Behind each loudspeaker in our robot's head goes a closed box with at least 0.35 litres of air. Datum: speaker axis at the rear face of the 2 mm panel that carries it, mm.

The panel is 96 x 110 with 15 mm corners. The speaker reaches 29.2 behind it and is 47 across. Its four tapping screws, 2.9 mm, stand at 42 x 42, come through the panel from the front and reach 9.4 behind it; they should hold the box too. Two leads, 1.3 mm thick, go out to the rear 17 below the axis, 3 either side of it.

There is room for 60 behind the panel, where a steel bracket begins. Across the 96 side the space is 53 to the front and 62 to the back.

The box must be airtight and must not rattle at 5 W. It can't be seen. Two in each robot make 2,000 a year.

Volume and airtightness shape this part. A tub with a mouth of 86 x 100 mm that ends 57 mm behind the panel holds about 0.4 litres, after the speaker and posts are taken off. It is injection moulded in ABS with 2 mm walls and 1 degree of draft.

Four posts rise from the floor to the panel and take the speaker's own screws, so one set of screws clamps speaker, panel and box. The posts touch the panel, while the rim stops 1.35 mm short of it. A 2 mm foam gasket fills that gap, and its squeeze doesn't depend on the screws' torque.

The screw holes are 11 mm deep and blind, so no air escapes along the threads. The posts are hollow from behind, with 1.6 mm walls, which avoids thick plastic that would cool slowly and warp.

Two 1.6 mm holes in the floor pass the leads, and a dab of silicone seals each. The rim is 5 mm wide and matches the panel's outline.

The part in build123d (millimetres):

```python
"""Speaker box. Its four posts bear on the baffle and take the speaker's screws; its rim squeezes a gasket."""

import math
from build123d import *

DRAFT = 1
PIN_DRAFT = 0.6
UP = (Align.CENTER, Align.CENTER, Align.MIN)
GASKET_GAP = 1.35
SPEAKER_PITCH = 42
SPEAKER_TAG_X = 3
BOX, BOX_R, BOX_RIM, BOX_DEPTH, BOX_WALL, BOX_LEAD_Y = (86, 100), 10, 5, 57, 2, -17  # 0.4 litres behind each speaker
BOX_POST_D, BOX_POST_TAPER, BOX_PILOT_L = 8, 6, 11
PILOT = {2.2: 1.7, 2.9: 2.3}


def grid(size, y=0):
    return [(i * size[0] / 2, y + j * size[1] / 2) for i in (1, -1) for j in (1, -1)]


SPEAKER_SCREW_SPOTS = grid((SPEAKER_PITCH, SPEAKER_PITCH))


def slope(degrees):
    return math.tan(math.radians(degrees))


def box_outline(more):
    """The speaker box's mouth, grown all round."""
    return BOX[0] + 2 * more, BOX[1] + 2 * more, BOX_R + more


def box_post(less):
    """The hollow part of a post in the speaker box, shrunk all round."""
    knee, r = BOX_PILOT_L + BOX_WALL, BOX_POST_D / 2 - less
    return Solid.make_cone(r, r + (BOX_DEPTH - knee) * slope(BOX_POST_TAPER), BOX_DEPTH - knee, Plane.XY.offset(knee))


knee = BOX_PILOT_L + BOX_WALL
with BuildPart() as box:
    mouth = Plane.XY.offset(GASKET_GAP)
    with BuildSketch(mouth):
        RectangleRounded(*box_outline(BOX_RIM))
    extrude(amount=BOX_WALL)
    with BuildSketch(mouth):
        RectangleRounded(*box_outline(BOX_WALL))
    extrude(amount=BOX_DEPTH - GASKET_GAP, taper=DRAFT)
    fillet(box.edges().group_by(Axis.Z)[-1], 2 * BOX_WALL)
    with BuildPart(mode=Mode.SUBTRACT) as room:
        with BuildSketch(mouth):
            RectangleRounded(*box_outline(0))
        extrude(amount=BOX_DEPTH - GASKET_GAP - BOX_WALL, taper=DRAFT)
        fillet(room.edges().group_by(Axis.Z)[-1], BOX_WALL)
    with Locations(SPEAKER_SCREW_SPOTS):
        Cone(BOX_POST_D / 2 - knee * slope(DRAFT), BOX_POST_D / 2, knee, align=UP)
        add(box_post(0))
        Cone(PILOT[2.9] / 2, PILOT[2.9] / 2 - BOX_PILOT_L * slope(PIN_DRAFT), BOX_PILOT_L, align=UP, mode=Mode.SUBTRACT)
        add(box_post(1.6), mode=Mode.SUBTRACT)
    with Locations((SPEAKER_TAG_X, BOX_LEAD_Y), (-SPEAKER_TAG_X, BOX_LEAD_Y)):  # a dab of silicone, not drawn, seals each lead in its hole
        Hole(0.8)

result = box.part
```
